- Two of these pins end the swing of a robot's waist: one stands up from the base, the other hangs from the turret, and they meet side on.
- Each sits in a blind reamed 25 mm hole, 50 mm deep, in an iron boss.
- The two bosses' faces are 53 mm apart. The base's pin also carries a polyurethane sleeve, 25 x 50 x 45 mm.
- Load: the waist drive's peak torque of 7,800 N m at 280 mm radius, acting up to 28 mm from the boss's face. The pin must bear this without bending.
- In a full-speed crash it may bend, but must spare the bosses; it is then replaced.
- 400 a year.

The force is 7,800 / 0.28 = 27.9 kN. At 28 mm from the boss that bends the pin with 780 N m, and a 25 mm round has a section modulus of 1,534 mm³, so it sees about 510 MPa. Mild steel would yield. Quenched and tempered 42CrMo4, at about 750 MPa in this size, bears it and is tough enough to bend in a crash.

The pin is a plain cylinder, 98 mm long: 50 in the seat and 48 out. That leaves 5 mm to the opposite face and gives the two pins 43 mm of overlap. Both places take the same piece.

It is turned with the tailstock, whose centre hole is then drilled out for a thread, and ground to 25.04 mm so that it holds in the reamed seat by its press fit alone. A 1 mm chamfer at each end starts it in the hole. Blackening is finish enough indoors.

A bent pin has to come out for its replacement, but the seat is blind and the press fit holds with tens of kilonewtons; a centre hole alone would give a puller no hold. So the outer end has an M16 thread, 24 mm deep, for a puller's screw of class 10.9, which bears 130 kN. The drill's tip stops 14 mm short of the boss's face, so the section that sees the 510 MPa stays whole. The threaded end must stand out of the boss. A pin that is bent too far for a straight pull is first sawn off near the boss, and its stub is drilled and tapped for the same screw. To change the base's pin the turret has to be lifted off as well, for its floor overhangs the pin by 2.5 mm all the way round.

The model, in OpenSCAD:

```openscad
// Stop pin.

$fn = 96;

PITCH = 2;  // M16
TAP_DRILL = 14;
STOP_D = 25;
STOP_SEAT = 50;
STOP_OUT = 48;

d = STOP_D + 0.04;
length = STOP_SEAT + STOP_OUT;
edge = 1;
thread_d = 16;
thread_depth = 24;
eps = 1;

function point_of(d) = d / 2 / tan(59);

// A turned pin, from z = 0 up, with its corners chamfered.
module pin(d, length, edge) {
    r = d / 2;
    rotate_extrude()
        polygon([
            [0, 0], [r - edge, 0], [r, edge],
            [r, length - edge], [r - edge, length], [0, length]
        ]);
}

// A tapped hole, from its mouth at z = 0 down.
module tapped(d, core_d, depth, pitch) {
    r = d / 2;
    core = core_d / 2;
    deep = depth + 3 * pitch;  // how deep the drill goes at full diameter before a tap
    rotate_extrude()
        polygon([
            [0, eps], [0, -deep - point_of(core_d)], [core, -deep],
            [core, -depth], [r, -depth], [r, eps]
        ]);
}

difference() {
    pin(d, length, edge);
    // a thread for a puller, in the end that stands out
    translate([0, 0, length])
        tapped(thread_d, TAP_DRILL, thread_depth, PITCH);
}
```
